Two circuit boards and their cover need a common carrier on the deck of a small machine. With the origin midway between the deck screws, these are M5 at x = ±57.5, y = 0, with button heads 2.75 mm high. The controller covers x −54.5 to −1.2 and y −38 to 30.6 mm; its holes are at (−46.9, −35.5), (−19, −35.5), (−52, 16.6) and (−3.8, 15.3). Its header pins, 0.65 mm square and at no more than 13.5 V, stand out 3 mm below it; the one nearest to a deck screw is at (−52, 0.1). The relay board covers x 1.5 to 54.5 and y −15 to 39, with holes at x = 5.5 and 49.5, y = −1 and 26.5. Press-in standoffs with a 4.2 mm shank hold both boards 7 mm above the deck. Four cover pillars take M3 screws from below at x = ±58, y = ±35.5. The deck is flat, so nothing may stand out underneath. Yearly need: 100.

Boards and pillars fit on 125 × 80 mm. The plate is 3 mm 5052 sheet, cut by laser; its holes are then drilled and countersunk in a jig. It is soft enough for press-in standoffs, which need eight plain 4.2 mm holes and no threads. The two at y = −35.5 lie 4.5 mm from the plate's edge, where makers of such standoffs ask for about 6 mm, so the press fixture must back up that edge to keep it from bulging.

The thickness serves two ends. The pillars' M3 heads need a countersink of 6.9 mm diameter from below, about 1.75 mm deep, and 3 mm leaves metal under it. The boards then lie 4 mm above the plate, so they pass over the 2.75 mm heads of the deck screws with 1.25 mm to spare. The plate must therefore be screwed down before the boards go on. The controller's header pins hang lower, to 1 mm above the plate, but the nearest passes beside the left head with about 0.7 mm of air. The screw's play of 0.25 mm in its hole still leaves over 0.4 mm, enough for 13.5 V.

Two 5.5 mm holes take the deck screws. The corners have a 1 mm radius. Powder coating covers the faces, and the seats are masked.

The part in FreeCAD (millimetres):

```python
"""Board plate."""

import math

import FreeCAD as App
import Part
from FreeCAD import Vector

SIDES = (-1, 1)
CLEAR = {2.5: 2.9, 3: 3.4, 4: 4.5, 5: 5.5}
SINK = {3: 6.9, 5: 11.4}  # countersinks for ISO 10642
CORNER_R = 1
HOUSING_X, HOUSING_Y, HOUSING_W, HOUSING_D, HOUSING_T = -127.5, 350, 125, 80, 3
PILLARS = [(s * 58, t * 35.5) for s in SIDES for t in SIDES]
HOUSING_SCREWS = [(s * 57.5, 0) for s in SIDES]
STANDOFF = (4.2, 3, 7)
UNO_X = -182
UNO_Y = 312
UNO_HOLES = [(7.6, 2.5), (35.5, 2.5), (2.5, 54.6), (50.7, 53.3)]
RELAY_X = -126
RELAY_Y = 335
RELAY_HOLES = [(x, y) for x in (4, 48) for y in (14, 41.5)]
BOARD_STANDOFFS = [(UNO_X + x, UNO_Y + y) for x, y in UNO_HOLES] + [(RELAY_X + x, RELAY_Y + y) for x, y in RELAY_HOLES]


def bore(x, y, d, start, end):
    return Part.makeCylinder(d / 2, end - start, Vector(x, y, start))


def countersunk(x, y, d, sink, height, angle=90):
    cone_height = sink / 2 / math.tan(math.radians(angle / 2))
    cone = Part.makeCone(sink / 2, 0, cone_height, Vector(x, y, 0))
    return bore(x, y, d, 0, height).fuse(cone)


def slab(width, depth, height, radius, holes=(), d=0):
    piece = Part.makeBox(width, depth, height, Vector(-width / 2, -depth / 2, 0))
    corners = [e for e in piece.Edges if e.BoundBox.ZLength > height / 2]
    piece = piece.makeFillet(radius, corners)
    if holes:
        piece = piece.cut([bore(x, y, d, 0, height) for x, y in holes])
    return piece


plate = slab(HOUSING_W, HOUSING_D, HOUSING_T, CORNER_R, HOUSING_SCREWS, CLEAR[5])
plate = plate.cut([countersunk(x, y, CLEAR[3], SINK[3], HOUSING_T) for x, y in PILLARS])
plate = plate.cut([bore(x - HOUSING_X, y - HOUSING_Y, STANDOFF[0], 0, HOUSING_T) for x, y in BOARD_STANDOFFS])

result = plate.removeSplitter()
Part.show(result)
```
